- Carries the left arm of a serving robot, inside the torso. The arm is fitted to it on the bench.
- Datum: the arm's axis, in the plane that the arm's rubber friction ring presses on. Directions: forward, up, inward.
- Arm: a 20 mm peg turns all the way round. The ring, 20 mm inside and 3 thick, presses from outside; a 36 mm disc rubs on the inner side. Round the ring, the rim of the arm's seat, 40 mm across, stands 0.4 mm off the bracket and takes a sideways push.
- Torso spine: a flat sheet whose front face is 58 mm behind the axis, with 4.2 mm holes 16 inward and 15 above and below. It is open to tools only from behind.
- Chest shell: a screw boss facing rearward, ending 60 forward, 33 down and 11.5 inward.
- The torso's wall begins 2.5 mm outside the datum plane at the axis, and draws in to 0.9 mm at the chest's boss.
- Worst load: 30 N sideways at the fist, 340 mm forward of the axis when the arm is level.
- 2,000 needed each year.

The arm's face has to be joined to two that stand at right angles to it, the spine's and the chest's. One blank of 3 mm 5052 aluminium does it with two bends, and this alloy bends without cracking at a 3 mm radius.

The cheek has a 20.3 mm hole for the peg and flat faces for ring and disc. A foot, 46 mm high, turns inward at the rear and takes two pressed-in M4 studs, so the nuts go on from behind the spine. A tab turns inward at the front and meets the chest's boss.

The tab also props the cheek. With it, 30 N at the fist gives 30 x 398/118 = 101 N there. At the edge of the arm's seat, 40 mm from the tab, that bends a section at least 46 mm high to under 60 N/mm². Hung on the foot alone, the bracket would see 11.9 N m on 69 mm³, or 173 N/mm².

When the arm hangs, the same push twists the cheek behind the seat instead: 30 x 340 = 10.2 N m on a strip 46 x 3 gives 3 x 10,200/(46 x 3²) = 74 N/mm² in shear. In the H32 temper this alloy yields in shear at about 90, so the cheek holds, but with less in hand than under the level arm.

The holes in foot and tab are drilled after bending, so the bends' scatter doesn't move them.

CAD program (build123d, mm):

```python
"""Left shoulder bracket. x points outward, y rearward and z up; the brief's datum lies at (96, 42, 742)."""

from functools import cache
from build123d import *

LEG_X = 70
SHOULDER_Y, SHOULDER_Z = 42, 742
FRAME_T = 3
FRAME_Y = 100
FRAME_HALF = 96
CHEEK_Z, CHEEK_FOOT = (SHOULDER_Z - 23, SHOULDER_Z + 23), 72
SHOULDER_STUDS = [(s * 80, SHOULDER_Z + z) for s in (1, -1) for z in (-15, 15)]
CHEST_SCREWS = [(s * x, z, f) for x, z, f in ((84.5, 709, 60), (LEG_X, 549, 55)) for s in (1, -1)]
PEG_D = 20


def rod(a, b, d):
    way = Vector(b) - Vector(a)
    return Solid.make_cylinder(d / 2, way.length, Plane(a, z_dir=way))


def knee(a, b, out, turn, thick):
    """A square bend of one thickness' radius. It starts on the sheet's inner face from a to b, leaves along out and ends along turn."""
    out, turn = Vector(out), Vector(turn)
    centre, middle = Vector(a) + turn * thick, (out - turn).normalized()
    arcs = [Edge.make_three_point_arc(centre - turn * r, centre + middle * r, centre + out * r) for r in (thick, 2 * thick)]
    ends = [Edge.make_line(centre + way * thick, centre + way * 2 * thick) for way in (-turn, out)]
    return Solid.extrude(Face(Wire(arcs + ends)), Vector(b) - Vector(a))


@cache
def make_left_shoulder_bracket():  # the arm is screwed to it on the bench; its two studs then go through the spine
    t, wing, face, (low, high) = FRAME_T, FRAME_HALF - 2 * FRAME_T, FRAME_Y - FRAME_T, CHEEK_Z
    x, z, f = CHEST_SCREWS[0]
    tab = SHOULDER_Y - f
    with BuildPart() as bracket:
        with BuildSketch(Plane.YZ.offset(FRAME_HALF - t)):  # cheek
            Polygon((face - t, low), (face - t, high), (SHOULDER_Y - 22, high), (tab + 2 * t, z + 10), (tab + 2 * t, z - 10), (5, z - 10), (28, low), align=None)
            with Locations((SHOULDER_Y, SHOULDER_Z)):
                Circle(PEG_D / 2 + 0.15, mode=Mode.SUBTRACT)
        extrude(amount=t, dir=(1, 0, 0))
        add(knee((wing, face, low), (wing, face, high), (1, 0, 0), (0, -1, 0), t))
        with Locations(((wing + CHEEK_FOOT) / 2, face + t / 2, SHOULDER_Z)):  # foot
            Box(wing - CHEEK_FOOT, t, high - low)
        add([rod((u, face, v), (u, FRAME_Y, v), 4) for u, v in SHOULDER_STUDS[:2]], mode=Mode.SUBTRACT)
        add(knee((FRAME_HALF - t, tab + 2 * t, z - 10), (FRAME_HALF - t, tab + 2 * t, z + 10), (0, -1, 0), (-1, 0, 0), t))
        with Locations((wing - 7, tab + t / 2, z)):  # tab for the chest
            Box(14, t, 20)
        add(rod((x, tab, z), (x, tab + t, z), 4), mode=Mode.SUBTRACT)
    return bracket.part


result = make_left_shoulder_bracket()
```
